Wanted: the front closure of an electronics tray under a vehicle's deck. It keeps wheel spray out and lets the front lamps' cables through.

Datum is the tray floor's upper face, on the centre line. The tray is a folded steel channel, 284.2 mm wide inside, with 1.9 mm inside bend radii. Its walls end 96.7 mm above the floor, where they meet two frame rails. The rails' inner faces are 223.9 mm apart and run up to 134.8 mm, where the deck sheet lies. The rails' edges are rounded to 3 mm. No cross member closes the gap between the rails at this place.

The cables pass a bought membrane grommet, made for a 40 mm hole in sheet of about 2 mm. Its centre is 55 mm above the floor, on the centre line.

There is no load beyond handling. The tray and the frame are welded steel. Yearly need: 200.

Two openings have to be shut, the tray's and the narrower one between the rails above it. One flat plate with a stepped outline covers both and saves a joint that could leak.

It is laser-cut from 1.9 mm S235. That gauge suits the grommet's groove, welds to the steel tray and takes the frame's powder coat.

The lower part is 283.2 mm wide, 0.5 mm less than the tray on each side, and its shoulders lie at 96.2 mm, 0.5 mm under the rails. A folded channel can be 0.5 mm off, and a plate of the tray's full width and height might then not go in without filing. The bottom corners are cut off by 2.9 mm to clear the 1.9 mm bend radii, and an unbroken weld along floor and walls fills what remains. The upper part is 223.3 mm wide, 0.3 mm less than the gap on each side, so it slides in between the rails from the front without filing. It ends at 134.3 mm, 0.5 mm under the deck, so that it doesn't hold the deck off the rails.

The plate alone does not keep spray out. The 0.3 mm gaps beside the rails stay open, and they widen to 3.3 mm at the rails' rounded edges; 0.5 mm stays open over the shoulders and the top edge. After coating, a bead of polyurethane sealant closes them all. It is laid just before the deck goes on, so that the deck beds into it while it is wet. If the deck comes off later, the top edge needs a new bead.

The 40 mm grommet hole sits 55 mm above the floor and comes from the same laser cut.

CAD program (CadQuery, mm):

```python
"""Tray front."""

import cadquery as cq

THIN = 1.9
COVER = 2.28
BOX = 38.1
DECK_Z = 484
FRAME_TOP = DECK_Z - COVER
FRAME_UNDER = FRAME_TOP - BOX
RAIL_Y = 131
TRAY_HALF = 144
TRAY_Z = 345
TRAY_FLOOR = TRAY_Z + THIN
GROMMET_HOLE = 40
END_PORT_Y, PORT_Z = 0, 402
END_PLAY = 0.5  # a folded tray can be so much off; weld closes the gap to the tray, sealant those to rails and deck


def holes(sketch, d, points):
    """Round holes in the sketch."""
    return sketch.push(points).circle(d / 2, mode="s").reset()


CROSS_L = 2 * RAIL_Y - BOX
END_H = FRAME_UNDER - TRAY_FLOOR - END_PLAY

blank = (
    cq.Sketch()
    .push([(0, END_H / 2)])
    .rect(2 * (TRAY_HALF - THIN - END_PLAY), END_H)
    .reset()
    .vertices("<Y")
    .chamfer(THIN + 1)  # clears the tray's bends
    .reset()
)
blank = holes(blank, GROMMET_HOLE, [(END_PORT_Y, PORT_Z - TRAY_FLOOR)])
# no cross member lies over this end: it goes on between the rails up to the deck
blank = blank.push([(0, END_H + BOX / 2)]).rect(CROSS_L - 0.6, BOX).reset().clean()

result = cq.Workplane("YZ").placeSketch(blank).extrude(THIN / 2, both=True)
```
